Job: turn a starter's rope reel back after each pull, and hold the handle home. 200,000 a year.

The spring lies in a flat round case, 56 mm inside and 8.4 mm deep. At the case's edge, 29.5 mm from the axis, stands a rounded anchor of 1.45 mm radius for the outer end. In the middle turns the reel's snail-shaped arbor, 8.1 mm in radius rising to 10.7 mm at a nose of 1.55 mm radius, which pulls the inner end round. Turned the other way, the arbor must slip past.

The reel makes 5.2 turns. We want at least 0.11 N m at rest, no more than 0.36 N m at full stroke, and at least one turn to spare there. It is greased but not sealed, works at −20 to +85 °C, and must last 12,000 pulls.

Little torque over many turns calls for a long, thin strip. I take 0.4 x 8 mm high-yield 301 stainless, which needs no plating in an unsealed case; 8 mm leaves 0.4 mm of side room.

With 2.76 m of strip, each turn adds 18 N mm. Formed to open 7.2 turns out of its case, the spring gives 0.13 N m at rest and 0.23 N m after 5.2 turns more. The stress there is 230 / (8 × 0.4² / 6) = about 1,080 MPa, in strip of at least 1,700 MPa. The strip fills about half of the case, which leaves an estimated 1.8 turns to spare.

The outer end turns back through 180° round the anchor and ends in a 3 mm tail. The inner end curls 120° round the nose, and stays open so that the arbor can slip under it. Both hooks have an inside radius of 1.6 mm, four thicknesses, to form without cracks.

CAD program (CadQuery, mm):

```python
"""Rewind spring."""

import math

import cadquery as cq

STRIP_T, STRIP_W = 0.4, 8
CASE_R = 28
PACKED, PACK_STEP, OPEN, OPEN_R = 24, 0.23, 17, 19.5
HOOK_R = 1.8
HOOK_TAIL = 3
INNER_HOOK = 120
STRIP_GAP = 0.05
NOSE_R = 10.7
STRIP_OUT, STRIP_IN = CASE_R - STRIP_T / 2 - STRIP_GAP, NOSE_R + STRIP_T / 2 + STRIP_GAP
SPIRAL = [*(STRIP_OUT - k * PACK_STEP for k in range(PACKED + 1)), *(OPEN_R + (STRIP_IN - OPEN_R) * k / OPEN for k in range(OPEN + 1))]


def side(d):
    """One side of the strip, d outward of its middle: the tail's two ends, then the middle and end of each arc."""
    tail_x = STRIP_OUT + 2 * HOOK_R - d
    points = [(tail_x, HOOK_TAIL), (tail_x, 0)]
    points += [(STRIP_OUT + HOOK_R, d - HOOK_R), (STRIP_OUT + d, 0)]
    sign = 1
    for r0, r1 in zip(SPIRAL, SPIRAL[1:]):
        points += [(sign * (r0 - r1) / 2, sign * ((r0 + r1) / 2 + d)), (-sign * (r1 + d), 0)]
        sign = -sign
    for angle in (math.radians(INNER_HOOK / 2), math.radians(INNER_HOOK)):
        points.append((STRIP_IN - HOOK_R + (HOOK_R + d) * math.cos(angle), (HOOK_R + d) * math.sin(angle)))
    return points


outer = side(STRIP_T / 2)
inner = side(-STRIP_T / 2)[::-1]

strip = cq.Workplane("XY").moveTo(*outer[0]).lineTo(*outer[1])
for middle, end in zip(outer[2::2], outer[3::2]):
    strip = strip.threePointArc(middle, end)
strip = strip.lineTo(*inner[0])
for middle, end in zip(inner[1::2], inner[2::2]):
    strip = strip.threePointArc(middle, end)
spring = strip.lineTo(*inner[-1]).close().extrude(STRIP_W)

result = spring
```
